- Two of these tie the plastic nose of a drone's guard to the metal frame above it: 3,000 a year.
- Datum: the post's axis, and the guard's top face as height 0.
- Underside of the frame at 15 mm.
- From below, an M3 screw enters by 3.9 mm. From above, an M2 screw enters by 4.1 mm.
- From one side, at height 7.5 mm, the tip of an M2 screw in the camera cage reaches 0.5 mm past the axis. It must locate there loosely, as the post is slid on sideways.
- The cage's face is 3.5 mm from the axis on that side. A nylon washer on the screw, 1 mm thick, lies between it and the post.
- Worst load: a 50 N sideways knock on the guard, taken wholly by one post.
- Dry outdoor use, 0 to 45 °C.

Three screws meet in 15 mm of length, so the holes decide the shape. I turn the post from 7075, 5 mm across. This leaves 1 mm of wall round the M3 thread and 1 mm to the cage, which the washer fills.

If both ends hold it upright, the knock bends it with 50 × 15/2 = 375 N·mm. Over 10.7 mm³ at the M3 end that is 35 MPa, well within the alloy.

Both threads are 4.7 mm deep, more than their screws reach. Their drillings stop at heights of 5.45 and 9.7 mm, on flat floors that a flat-ended drill finishes: the 118° point of a common drill would go 0.75 mm deeper at the M3 end and leave only 0.1 mm under the cross hole. The cross hole fits between, at 7.5 mm, with at least 0.8 mm of metal on either side. It is plain, 2.4 mm wide for a loose M2, and 3.4 mm deep, so the tip stops 0.4 mm short of its floor. It is drilled in a jig after turning. End chamfers are 0.2 mm.

The part in CadQuery (millimetres):

```python
"""Nose post. Its plain cross hole, on the +x side, goes loosely over the tip of the screw in the cage's foot."""

import cadquery as cq

RING_TOP = 19.5
DECK = 34.5
M2, M25, M3 = 2, 2.5, 3
TAP_DRILL, PITCH = {M2: 1.6, M3: 2.5}, {M2: 0.4, M25: 0.45, M3: 0.5}
M2_LOOSE = 2.4  # ISO 273 medium
NOSE_POST = (19.5, -100)
FOOT_SCREW = (NOSE_POST[1], 27)
FOOT_SOCKET = 3.4
NOSE_POST_D, NOSE_POST_L, NOSE_THREAD, POST_CHAMFER = 5, DECK - RING_TOP, 4.7, 0.2

UPRIGHT_POST = (NOSE_POST_D, NOSE_POST_L, [(M3, NOSE_THREAD), (M2, NOSE_THREAD)])


def post(d, length, threads):
    """A standoff along z from 0, with a blind tapped hole (size, depth) in each end."""
    standoff = cq.Workplane("XY").circle(d / 2).extrude(length)
    standoff = standoff.faces("<Z or >Z").edges().chamfer(POST_CHAMFER)
    for z, (size, depth) in zip((0, length), threads):
        end = cq.Workplane("XY", origin=(0, 0, z))
        standoff = standoff.cut(end.circle(size / 2).extrude(depth, both=True))
        standoff = standoff.cut(end.circle(TAP_DRILL[size] / 2).extrude(depth + 1.5 * PITCH[size], both=True))
    return standoff


cross_hole = (
    cq.Workplane("YZ", origin=(NOSE_POST_D / 2, 0, FOOT_SCREW[1] - RING_TOP))
    .circle(M2_LOOSE / 2)
    .extrude(FOOT_SOCKET, both=True)
)

result = post(*UPRIGHT_POST).cut(cross_hole)
```
